600 a year, please, of a carriage that joins a ball nut, a guide block and a tool.

From the screw's axis: the guide block's top is 12.5 below, the beam's top 23 below. The block is 27 wide and 35 long over its caps, with four M3 threads, 3.5 deep, 20 across and 15 along. It must not stick out. The nut runs on a 12 mm screw and has a body 22 × 27 and a flange 40 across, with flats 30 apart and M4 holes on a 32 circle at 0, 180, ±45 and ±135°; it goes in from the motor's end. Opposite the guide is a flat face for tools or a mounting plate, with four M4 on a 25 mm square near its middle. That plate also fits over the two sides, which must be 40 apart.

Length is limited to 64 mm. Expect 3.6 N m of roll, 40 N of weight and 700 N of thrust in a stall. Clean, dry room.

Nut and guide block want the same space: the block's screws, 20 apart, would run through a 22 mm nut. So I slide the block 8.5 mm away from the motor, and its screws pass just behind the nut's seat. They are M3 × 25, put in from the tool face with their heads sunk 5.5 mm.

Those counterbores then come close to the tool's threads. Moving the 25 mm square 2 mm toward the motor leaves 1 mm between them; centred, they would overlap.

The body is 40 × 58 × 30 mm, its height matching the flange's flats, milled from 6061 bar in three set-ups. The block's groove is 27.1 wide, for pushing the block against one flank. The nut's seat has 0.4 mm of play, so the nut can centre on the screw before four M4 hold it. Black anodised, threads masked.

The part in FreeCAD (millimetres):

```python
"""Carriage, about its middle on the screw's axis: the tool face looks to +Y, the motor is toward -Z.

AXIS_H and SEAT_H are heights above the beam's underside, which is 20 below the beam's top.
"""

import math
import FreeCAD as App
import Part
from FreeCAD import Vector

TAP_DRILL = {3: 2.5, 4: 3.3}
CLEAR = {2.5: 2.9, 3: 3.4, 4: 4.5}
CBORE = {2.5: 5, 3: 6, 4: 8}
EDGE = 0.3  # broken edges and lead-ins
WIDTH = 40
AXIS_H = 43
SEAT_H = 17.5  # milled seat of the rail
BLOCK_W = 27
BLOCK_H = 13
BLOCK_HOLES = [(x, z) for x in (-10, 10) for z in (-7.5, 7.5)]
BLOCK_TOP = SEAT_H + BLOCK_H
BLOCK_SHIFT = 8.5  # from the carriage's middle, so that the block's screws pass behind the ball nut
GUIDE_PLAY = 0.1  # all on one side: rail and block are pushed against the +X flanks of their seats while they are tightened
BALL_NUT_D = 22
BALL_NUT_L = 27
FLANGE_PCD = 32


def on_circle(d, angles):
    return [(d / 2 * math.cos(math.radians(a)), d / 2 * math.sin(math.radians(a))) for a in angles]


FLANGE_SCREWS = on_circle(FLANGE_PCD, (0, 45, 135, 180))
CARRIAGE_L, CARRIAGE_H = 58, 30
GROOVE_W = BLOCK_W + GUIDE_PLAY
NUT_SEAT_D, NUT_SEAT_DEPTH = BALL_NUT_D + 0.4, BALL_NUT_L + 0.5  # the nut centres itself on the screw before it is tightened
PASS_D = 14
TOOL_SQUARE, TOOL_SHIFT = 25, -2
TOOL_HOLES = [(i * TOOL_SQUARE / 2, TOOL_SHIFT + j * TOOL_SQUARE / 2) for i in (-1, 1) for j in (-1, 1)]
BLOCK_SCREWS = [(x, z + BLOCK_SHIFT) for x, z in BLOCK_HOLES]
BLOCK_SCREW_SINK = 5.5
TOOL_THREAD, TOOL_DRILL, FLANGE_THREAD, FLANGE_DRILL = 7.5, 8.7, 9.2, 10.4

carriage = Part.makeBox(WIDTH, CARRIAGE_H, CARRIAGE_L, Vector(-WIDTH / 2, -CARRIAGE_H / 2, -CARRIAGE_L / 2))
carriage = carriage.makeChamfer(EDGE, [e for e in carriage.Edges if abs(e.CenterOfMass.y - CARRIAGE_H / 2) < 1e-6])

# Groove for the guide block
groove = Part.makeBox(
    GROOVE_W,
    CARRIAGE_H,
    CARRIAGE_L,
    Vector(BLOCK_W / 2 - GROOVE_W, BLOCK_TOP - AXIS_H - CARRIAGE_H, -CARRIAGE_L / 2),
)
carriage = carriage.cut(groove)

# Seat of the SFU1204 nut, and four M4 for its flange
end = Vector(0, 0, -CARRIAGE_L / 2)
carriage = carriage.cut(Part.makeCylinder(PASS_D / 2, CARRIAGE_L, end))
carriage = carriage.cut(Part.makeCylinder(NUT_SEAT_D / 2, NUT_SEAT_DEPTH, end))
carriage = carriage.cut(Part.makeCone(NUT_SEAT_D / 2 + EDGE, NUT_SEAT_D / 2, EDGE, end))
for x, y in FLANGE_SCREWS:
    p = Vector(x, y, -CARRIAGE_L / 2)
    carriage = carriage.cut(Part.makeCylinder(2, FLANGE_THREAD, p))
    carriage = carriage.cut(Part.makeCylinder(TAP_DRILL[4] / 2, FLANGE_DRILL, p))

# Tool face: four M4, and the block's screws
down = Vector(0, -1, 0)
for x, z in TOOL_HOLES:
    p = Vector(x, CARRIAGE_H / 2, z)
    carriage = carriage.cut(Part.makeCylinder(2, TOOL_THREAD, p, down))
    carriage = carriage.cut(Part.makeCylinder(TAP_DRILL[4] / 2, TOOL_DRILL, p, down))
for x, z in BLOCK_SCREWS:
    p = Vector(x, CARRIAGE_H / 2, z)
    carriage = carriage.cut(Part.makeCylinder(CBORE[3] / 2, BLOCK_SCREW_SINK, p, down))
    carriage = carriage.cut(Part.makeCylinder(CLEAR[3] / 2, CARRIAGE_H, p, down))

result = carriage
Part.show(result)
```
